A hydraulic cylinder stands upright on the head of a beading machine and presses downward. It needs a flange that holds it down.

With the ram's axis and the head's top face as datum: the cylinder tube is 75 mm outside and starts 8 mm above the face. Below it, a bronze gland's collar of 74.8 mm fills the gap; the gland also reaches up into the tube's bore and centres it on the head. The tube will be welded to the flange. The head has four M10 threads on a 94 mm square round the axis, for M10 x 30 cap screws. Toward the back, a spring housing begins 60 mm from the axis.

The cylinder works at 120 bar, but a shock valve lets 140 bar through, which pulls it upward with 40 kN. Pressure comes and goes with each of 500,000 closings. 60 a year, painted with the cylinder.

With 40 kN trying to lift the cylinder, each screw takes 10 kN. The flange is a plain square of S355, 112 x 112 x 25 mm, laser cut and drilled.

The 75.5 mm hole goes round both neighbours. Its lower 8 mm surrounds the gland's collar and its upper 17 mm the tube, so the flange sits flat on the head. A 75 mm hole would leave the tube no play, and a tube slightly over size wouldn't go in. The gland still centres the tube by its bore.

The screws' 16 mm heads lie inside the outline with 1 mm to spare, and the edge stays 4 mm clear of the spring housing. Between head and tube about 21 mm remain for the weld.

A corner bends over 29 mm from the tube to its screw. That is 290 N m on a section 83 mm wide and 25 mm thick, or about 34 MPa, which is low for a load that repeats.

The weak section lies across the middle of the hole, where only 18.25 mm of plate remain on each side. Two screws hold one half down with 20 kN at 47 mm from that line, and half the tube's rim pulls it up with 20 kN at 24 mm. That leaves 460 N m on a section 36.5 mm wide and 25 mm thick, or about 120 MPa if the plate carries it alone, which is moderate for a load that repeats. The tube's wall can relieve it only by bending at the weld. A flange 15 mm thick would see about 340 MPa here, too much for 500,000 closings.

Through 25 mm of flange, M10 x 30 screws would have only 5 mm of thread in the head. The designer who chooses the screws is therefore asked for M10 x 40, which have 15 mm.

The model, in FreeCAD:

```python
"""Cylinder flange."""

import FreeCAD as App
import Part
from FreeCAD import Vector

CYLINDER_D, TUBE_PLAY = 75, 0.5  # the play lets in a tube slightly over size
FLANGE_W, FLANGE_T, FLANGE_PITCH = 112, 25, 94  # the thickness is for the narrow plate beside the hole
CLEAR = {3: 3.4, 4: 4.5, 5: 5.5, 6: 6.6, 8: 9, 10: 11, 12: 13.5, 16: 17.5}


def holes(places, diameter):
    """Round holes through the flange."""
    return [Part.makeCylinder(diameter / 2, FLANGE_T, Vector(x, y, 0)) for x, y in places]


FLANGE_SCREWS = [(x * FLANGE_PITCH / 2, y * FLANGE_PITCH / 2) for x in (-1, 1) for y in (-1, 1)]

flange = Part.makeBox(FLANGE_W, FLANGE_W, FLANGE_T, Vector(-FLANGE_W / 2, -FLANGE_W / 2, 0))
corners = [
    e for e in flange.Edges
    if abs(e.BoundBox.ZLength - FLANGE_T) < 0.01
]
flange = flange.makeFillet(2, corners)

result = flange.cut(holes([(0, 0)], CYLINDER_D + TUBE_PLAY) + holes(FLANGE_SCREWS, CLEAR[10]))
Part.show(result)
```
